- Outlet pipe of a vacuum pump, between the pump's base and the user's hose.
- Datum: its own end face toward the base.
- Base end: seals on a KF25 centring ring. That takes a 40 mm face and a recess 26.2 mm by 2.5 mm.
- A plate with a 31 mm hole comes over the outer end and presses this face home. Plate and bolt heads take up 7 mm.
- Hose end: KF16 flange, 30 mm outside, recess 17.2 by 2.5 mm, 3 mm rim, back sloped 15°. The user's clamp needs 20 mm of free length behind it.
- Load: 150 N sideways at the hose end.
- Fore-vacuum inside, bench air outside. 300 a year.

Both ends are round and standard, so the stub is turned in one piece from 304. That leaves no weld to leak or to clean.

The tube is 20 mm outside with a 16 mm bore. The length is 41 mm: beyond the plate and its bolt heads, 25 mm stay free for the hose clamp. The 30 mm hose flange passes the plate's 31 mm hole, so the plate can go on last.

The base flange is 4.2 mm thick. Behind its recess only 1.7 mm remains, and that web is the weakest section, not the tube. 150 N at 36.8 mm gives 5,520 N·mm. Spread round the 10 mm tube radius, that is 17.6 N/mm acting over 3.1 mm, or about 113 MPa. 304 yields at about 205 MPa. The tube itself sees about 12 MPa.

The part in build123d (millimetres):

```python
"""Foreline stub."""

from math import radians, tan
from build123d import *

FINE = 0.3
KF25_D = 40
KF25_RECESS = 26.2
KF16_D = 30
KF16_RECESS = 17.2
KF_DEPTH = 2.5
KF_RIM = 3
KF_TAPER = 15
STUB_D, STUB_BORE, STUB_L, STUB_FLANGE = 20, 16, 41, 4.2
STUB_OUT = [(KF25_D, 0, FINE), (KF25_D, STUB_FLANGE), (STUB_D, STUB_FLANGE),
            (STUB_D, STUB_L - KF_RIM - (KF16_D - STUB_D) / 2 * tan(radians(KF_TAPER))), (KF16_D, STUB_L - KF_RIM), (KF16_D, STUB_L, FINE)]
STUB_IN = [(KF16_RECESS, STUB_L), (KF16_RECESS, STUB_L - KF_DEPTH), (STUB_BORE, STUB_L - KF_DEPTH),
           (STUB_BORE, KF_DEPTH), (KF25_RECESS, KF_DEPTH), (KF25_RECESS, 0)]


def corner(profile, i):
    """Corner i of a profile as (radius, z): one point, or the two ends of its chamfer."""
    before, here, after = (Vector(p[0] / 2, p[1]) for p in (profile[k % len(profile)] for k in (i - 1, i, i + 1)))
    ends = [here + (p - here).normalized() * size for size in profile[i][2:] for p in (before, after)]
    return [(p.X, p.Y) for p in ends or [here]]


def section(profile):
    with BuildSketch(Plane.XZ) as sketch:
        Polygon(*[p for i in range(len(profile)) for p in corner(profile, i)], align=None)
    return sketch.sketch


outside = STUB_OUT
inside = STUB_IN

with BuildPart() as piece:
    revolve(section(outside + inside), Axis.Z)

result = piece.part
```
